Between a swinging arm and a robot's drive wheel, this part holds two 6005 bearings (25 x 47 x 12 mm) kept 5 mm apart by spacers. The arm's outer face is the datum. The arm is 20 mm thick with a 50 mm bore; a gearbox centres 3 mm deep in it from the far side, and its four M5 threads on a 70 mm circle are reached through the arm. The wheel's load acts 29 mm outboard of the datum: up to 500 N radially and 230 N sideways at 75 mm radius. The axle's flange begins 34 mm outboard. Each robot has two, so 200 are made a year.

Both bearings must share one axis, so their 47 mm seat is a single bore, cut in one chucking. The part is turned from 6061-T6.

- A pilot of 49.97 mm, 8 mm long, centres it in the arm's bore and stays clear of the gearbox's own pilot.
- An 82 mm flange, 6 mm thick, takes the four screws, which clamp housing, arm and gearbox together.
- The barrel is 57 mm across and 33 mm long, 1 mm short of the axle's flange. Its wall is 5 mm, and 3.75 mm at the circlip groove.
- A 42 mm throat forms the shoulder at the datum. The groove 29 mm out holds both outer rings against it.
- The outer bearing's middle is then 23 mm out, 6 mm from the load, and carries 23 / 17 = 1.35 times the radial load, plus 230 x 75 / 17 = 1,015 N from the side load.
- At the barrel's root about 32 N m on 9,780 mm³ gives only 3 MPa, so the wall is set by turning and by the groove.

The model, in CadQuery:

```python
"""Bearing housing. The origin lies on the face that seats on the arm, level with the bearings' shoulder."""

import math
import cadquery as cq

CLEAR = {3: 3.4, 4: 4.5, 5: 5.5, 6: 6.6, 8: 9, 12: 13.5}  # clearance holes, ISO 273 medium


def ring(diameter, count, first=0):
    """Points evenly spaced on a circle."""
    return [(diameter / 2 * math.cos(a), diameter / 2 * math.sin(a)) for a in (math.radians(first + 360 * k / count) for k in range(count))]


PILOT = 50
MOTOR_HOLES = ring(70, 4, 45)
BEARING_D = 47
BEARING_W = 12
SPACER_L = 5
STACK = 2 * BEARING_W + SPACER_L
HOUSING_D, HOUSING_L, HOUSING_FLANGE_D, HOUSING_FLANGE, HOUSING_PILOT_L, HOUSING_THROAT = 57, 33, 82, 6, 8, 42
BORE_GROOVE_D = 49.5
BORE_GROOVE_W = 1.85
SLIP = 0.03
LEAD_IN = 0.5


def turned(*profile):
    """A piece turned about Z from its half section, as (diameter, z) points."""
    return cq.Workplane("XZ").polyline([(d / 2, z) for d, z in profile]).close().revolve(360, (0, 0), (0, 1))


pilot, c = PILOT - SLIP, LEAD_IN
housing = turned((HOUSING_THROAT, -HOUSING_PILOT_L), (pilot - 2 * c, -HOUSING_PILOT_L), (pilot, c - HOUSING_PILOT_L), (pilot, 0), (HOUSING_FLANGE_D, 0), (HOUSING_FLANGE_D, HOUSING_FLANGE),
                 (HOUSING_D, HOUSING_FLANGE), (HOUSING_D, HOUSING_L - c), (HOUSING_D - 2 * c, HOUSING_L), (BEARING_D + 2 * c, HOUSING_L), (BEARING_D, HOUSING_L - c),
                 (BEARING_D, STACK + BORE_GROOVE_W), (BORE_GROOVE_D, STACK + BORE_GROOVE_W), (BORE_GROOVE_D, STACK), (BEARING_D, STACK), (BEARING_D, 0), (HOUSING_THROAT, 0))
holes = cq.Workplane("XY").pushPoints(MOTOR_HOLES).circle(CLEAR[5] / 2).extrude(HOUSING_FLANGE)

result = housing.cut(holes)
```
